The motor of a rotary knife stands still while the knife's barrel is steered endlessly. This collar joins the two. z = 0 is the top face of the motor's mounting ring; the knife is toward +z.

- Mounting ring: 33 mm bore below z = 0. Two M4 screws come through it at z = −11.5, 90 degrees apart, and end 11 mm from the axis.
- Barrel: its 17 mm journal has a shoulder at z = 10 and a 24 mm adjusting nut from z = −20 down, for two 17 × 26 × 5 mm bearings with rubber seals on both sides (6803-2RS).
- The turning barrel's end face is at z = 10.5, 40 mm in diameter.
- Load: 1.1 kg of motor unit, centred at about z = −100, accelerated at 10 m/s².
- Dusty workshop.
- 200 a year.

Two bearings set as far apart as the journal allows keep the motor unit from rocking. Their centres are 25 mm apart, so 11 N at z = −100 puts 11 × 107.5 / 25 = 47 N on the lower one, which is little for this size.

The collar is turned from 6061 tube, with a 26.02 mm seat 5 mm deep at each end and play for retaining compound. The 22 mm bore between them leaves a shoulder behind each outer ring, so tightening the journal's nut draws both bearings inward and takes out their play.

The lower 20 mm is 32.98 mm in diameter and slides into the mounting ring, with 3.5 mm of wall round the seat. Above it a 39.96 mm flange rests on the ring and ends at z = 10, 0.5 mm from the turning barrel. Two M4 threads go through the 5.5 mm wall for the ring's screws.

The part in CadQuery (millimetres):

```python
"""Swivel collar. Stands still with the motor; the barrel turns in its two bearings."""

import cadquery as cq

SLIP = 0.02
BOND = 0.02
BARREL_D = 39.96  # the turning barrel's diameter before anodising; the flange matches it
B6803 = (17, 26, 5)
SWIVEL_CORE = 22
SWIVEL_GAP = 0.5
TUB_H = 37
HOUSING_L = 137
HOUSING_TOP = TUB_H + HOUSING_L
MOTOR_RING_L = 6
ROTARY_LINE = 10.5
ROTARY_Z = HOUSING_TOP + MOTOR_RING_L
MOTOR_RING_BORE = 33
ROTARY_SPIGOT = 20
TIE_Z = 168.5
TIE_D = 4

COLLAR_TOP = ROTARY_LINE - SWIVEL_GAP

spigot = (
    cq.Workplane("XY")
    .circle((MOTOR_RING_BORE - SLIP) / 2)
    .extrude(-ROTARY_SPIGOT)
    .faces("<Z").chamfer(0.6)
)
collar = (
    cq.Workplane("XY")
    .circle(BARREL_D / 2)
    .extrude(COLLAR_TOP)
    .faces("<Z").chamfer(0.6)
    .faces(">Z").chamfer(0.3)
    .union(spigot)
)

# The bore that takes a 6803 at each end
seat, width = B6803[1] + BOND, B6803[2]
collar = (
    collar
    .faces(">Z").workplane(origin=(0, 0, 0)).hole(SWIVEL_CORE)
    .faces(">Z").workplane(origin=(0, 0, 0)).hole(seat, width)
    .faces("<Z").workplane(origin=(0, 0, 0)).hole(seat, width)
    .faces("<Z or >Z").edges(cq.selectors.RadiusNthSelector(0)).chamfer(0.3)
)

tie_at = (0, 0, TIE_Z - ROTARY_Z)
tie_reach = MOTOR_RING_BORE / 2 + 0.5
tie_y = cq.Workplane("XZ", origin=tie_at).circle(TIE_D / 2).extrude(-tie_reach)
tie_x = cq.Workplane("YZ", origin=tie_at).circle(TIE_D / 2).extrude(tie_reach)

result = collar.cut(tie_y).cut(tie_x)
```
